Behind the front and rear covers of a service robot, small sensors must stand in line with openings. One stand serves each end, 200 a year, and one version should fit both.

Datum: the body floor's top face, at the middle of the stand's foot line.
- The floor is 5 mm aluminium and has two M4 threads on that line, 50 mm to each side. Its round edge lies 19 mm in front of the line at the middle, and 10 mm in front of it 60 mm to each side.
- All sensors mount on a plane 30 mm in front of the line.
- Two ultrasonic units: centres 131 mm up, 30 mm to each side.
- Front: a camera bracket centred 72 mm up; the camera's lead comes back 109 mm up and its plug needs 18 mm. Rear: a docking sensor in the bracket's place.
- Each unit has two M3 threads, 24 mm to each side of its centre, and a 12 mm socket at its back.
- The heaviest unit, the camera with its steel bracket, weighs 135 g.
- Ceiling 149 mm up; free width 150 mm.

The loads are a few newtons, so the stand only has to hold positions. One L-shaped piece of 2 mm 5052 sheet does that with a single bend. Laser cutting places all the sensor holes in one setting, and 5052 takes a 2 mm inside radius.

The wall is 143 mm high, 6 mm below the ceiling. It's 120 mm wide: the outer ultrasonic screws lie 54 mm from the middle and keep 4.3 mm of metal beside their holes. The foot runs 39 mm back from the wall's front face and has two 4.5 mm holes for M4. Its front hangs 11 to 20 mm over the floor's edge, which does no harm at these loads.

Each sensor gets two 3.4 mm holes and a 14 mm hole between them for its socket. An 18 mm hole, 109 mm up, passes the camera's plug. At the rear it stays empty, which costs less than keeping two versions.

The model, in CadQuery:

```python
"""Lower sensor stand, drawn in the robot's place: the brief's datum lies at (0, -196, 233), Z is up and the front is toward -Y."""

import cadquery as cq


def both(size):
    return -size, size


CLEAR = {3: 3.4, 4: 4.5, 5: 5.5, 6: 6.6, 8: 9.0}
WALL = 3  # formed ABS covers
BOWL_Z = (225, 352)
PORT_Z = 364
SONAR_PITCH = 30
DOCK_Z = 305
PLATE_T = 5  # body floor
FLOOR_Z = BOWL_Z[0] + WALL
FLOOR_TOP = FLOOR_Z + PLATE_T
BRACKET_T = 2
SENSOR_WALL_Y, SENSOR_FEET = -226, [(x, -196) for x in both(50)]
SENSOR_SEAT = (0, DOCK_Z)
SONAR_PAIRS = [(x, PORT_Z) for x in both(SONAR_PITCH)]
SENSOR_HOLES = both(24)
CAMERA_LEAD = (0, DOCK_Z + 37)


def bent_corner(y, z):
    return cq.selectors.NearestToPointSelector((0, y, z))


def sensor_stand(wall_y, floor, feet, sensors):
    top = sensors[-1][1] + 12
    back = feet[0][1] + 9
    width = 2 * feet[1][0] + 20
    inner_y, inner_z = wall_y + BRACKET_T, floor + BRACKET_T

    # A bent strip; the inside radius is one thickness.
    stand = (
        cq.Workplane("YZ")
        .polyline([
            (wall_y, top),
            (wall_y, floor),
            (back, floor),
            (back, inner_z),
            (inner_y, inner_z),
            (inner_y, top),
        ])
        .close()
        .extrude(width / 2, both=True)
        .edges(bent_corner(inner_y, inner_z))
        .fillet(BRACKET_T)
        .edges(bent_corner(wall_y, floor))
        .fillet(2 * BRACKET_T)
    )

    return (
        stand
        .copyWorkplane(cq.Workplane("XY", origin=(0, 0, inner_z)))
        .pushPoints(feet)
        .hole(CLEAR[4], BRACKET_T)
        .copyWorkplane(cq.Workplane("XZ", origin=(0, wall_y, 0)))
        .pushPoints([(x + dx, z) for x, z in sensors for dx in SENSOR_HOLES])
        .hole(CLEAR[3], BRACKET_T)
        .copyWorkplane(cq.Workplane("XZ", origin=(0, wall_y, 0)))
        .pushPoints(sensors)
        .hole(14, BRACKET_T)
    )


stand = (
    sensor_stand(SENSOR_WALL_Y, FLOOR_TOP, SENSOR_FEET, [SENSOR_SEAT, *SONAR_PAIRS])
    .copyWorkplane(cq.Workplane("XZ", origin=(0, SENSOR_WALL_Y, 0)))
    .pushPoints([CAMERA_LEAD])
    .hole(18, BRACKET_T)
)

result = stand
```
